Behind the plate that carries the lamps of a crawler's camera head, a second plate must tie the lamp guards and the lift's side plates together round the camera housing.

Datum: camera axis; angles from the top.
- Camera housing: 94 mm diameter, passes through.
- Guard straps, 28 mm wide: undersides at radius 160 mm, at 0° and ±42°, each with one M5 hole on the plate's middle plane.
- Side plates: inner faces 55.4 mm to each side, M5 holes 56 and 71 mm below the axis, on the same middle plane.
- Four lamps, 68 mm in diameter, pass at radius 120 mm, at ±21° and ±63°.
- A 200 N knock at a strap's front bend, 102 mm ahead of this plate's middle plane and 49 mm ahead of its other fixing, pulls its fixing here outwards with 185 N.
- Sewage, grit, rinsing. 40 a year.

All the fixings lie in one plane, so a flat plate with radial arms reaches them. It is milled from 6061-T6 and black anodised. While it is cut it stays on a carrier of spare stock, which is faced off at the end.

The plate is 12 mm thick, which leaves 3.5 mm on each side of the M5 threads in its edges. Three arms end at radius 160 mm under the straps. Neighbouring lamps leave only 18 mm between them, so the arms are 14 mm wide with 2 mm free on each side. The 185 N pull is about 1 MPa in such an arm; the threads at its end are 14 mm deep.

The bore is 94.2 mm with a lead-in, so the plate slides over the housing. About 12 mm of metal remains beside it. Below, the plate runs down into a solid foot with flat sides for the side plates. Fillets of 6 mm blend the arms into the core. The foot's lower corners have a radius of only 2 mm. With 6 mm there too, the flat sides would end 72 mm below the axis, and the mouths of the lower side threads, which reach down to 73.5 mm, would run onto the rounding. With 2 mm the flat sides reach down to 76 mm, which leaves a flat seat behind the whole screw head: a button head 9.5 mm wide ends at 75.75 mm.

CAD program (CadQuery, mm):

```python
"""Cradle. The camera's axis is z, which points forward; the top is +y, and the rear face lies on z = 0."""

import math
import cadquery as cq

LEAD = 0.6
PLAY = 0.1
PITCH = {1.6: 0.35, 2.5: 0.45, 3: 0.5, 4: 0.7, 5: 0.8, 6: 1, 8: 1.25, 10: 1, 12: 1.5, 20: 1.5}  # M10, M12 and M20 are fine threads
PLATE_T = 5.6
RAIL_IN = 61
PLATE_X = RAIL_IN - PLATE_T  # inner face of the side plates
TAIL_D = 94
CARRIER_R = 60
CARRIER_LOW = 78
CARRIER_FILLET = 6
FOOT_R = 2  # lower corners of the foot; leaves a flat seat behind the heads of the lower side screws
CRADLE_T = 12
SIDE_SCREWS, SIDE_EDGE, SIDE_TAP = (56, 71), 8, 12  # below the camera's axis
STRAP_R = 160
STRAP_ANGLES = (-42, 0, 42)
CRADLE_ARM = 14
ARM_TAP = 14


def at(origin, z):
    """A place, by its origin and where its z axis points, square to the camera's axis."""
    return cq.Plane(origin=origin, xDir=(0, 0, 1), normal=z).location


def polar(r, degrees):
    return r * math.cos(math.radians(degrees)), r * math.sin(math.radians(degrees))


def from_top(r, degrees):
    return polar(r, 90 - degrees)


def tapped_hole(d, depth):
    """A blind thread down -z, with the tap drill's run-out and point."""
    core, drilled = d - PITCH[d], depth + 1.7 * PITCH[d]
    section = [(0, 0), (d / 2, 0), (d / 2, -depth), (core / 2, -depth), (core / 2, -drilled), (0, -drilled - 0.3 * core)]
    return cq.Workplane("XZ").polyline(section).close().revolve(360, (0, 0), (0, 1)).val()


def facets(r, span):
    """Corners of flats at radius r that face the three straps, from the +x end to the -x end."""
    step = STRAP_ANGLES[-1]
    return [from_top(r / math.cos(math.radians(step / 2)), a * step) for a in (span, 0.5, -0.5, -span)]


def edge_holes(middle):
    """The threads for the side plates, and those for the straps."""
    sides = [at((s * PLATE_X, -down, middle), (s, 0, 0)) for s in (1, -1) for down in SIDE_SCREWS]
    return sides, [at((*from_top(STRAP_R, a), middle), (*from_top(1, a), 0)) for a in STRAP_ANGLES]


foot = [(PLATE_X, -CARRIER_LOW), (PLATE_X, -SIDE_SCREWS[0] + 2 * SIDE_EDGE), (CARRIER_R, 0)]
outline = foot + facets(CARRIER_R, 1.5) + [(-x, y) for x, y in foot[::-1]]
cradle = cq.Workplane("XY").polyline(outline).close().extrude(CRADLE_T)

# an arm under each strap
arm = (
    cq.Workplane("XY")
    .box(CRADLE_ARM, STRAP_R, CRADLE_T, centered=(True, False, False))
    .edges("|Z and >Y")
    .fillet(1)
)
for angle in STRAP_ANGLES:
    cradle = cradle.union(arm.rotate((0, 0, 0), (0, 0, 1), angle))

cradle = (
    cradle.edges("|Z")
    .filter(lambda e: math.hypot(e.Center().x, e.Center().y) < STRAP_R - 2 and e.Center().y > 1 - CARRIER_LOW)
    .fillet(CARRIER_FILLET)
)
cradle = cradle.edges("|Z").edges("<Y").fillet(FOOT_R)

cradle = (
    cradle.copyWorkplane(cq.Workplane("XY", origin=(0, 0, CRADLE_T)))
    .cskHole(TAIL_D + 2 * PLAY, TAIL_D + 2 * (PLAY + LEAD), 90)
)

for places, depth in zip(edge_holes(CRADLE_T / 2), (SIDE_TAP, ARM_TAP)):
    thread = tapped_hole(5, depth)
    for place in places:
        cradle = cradle.cut(cq.Workplane(obj=thread.moved(place)))

result = cradle
```
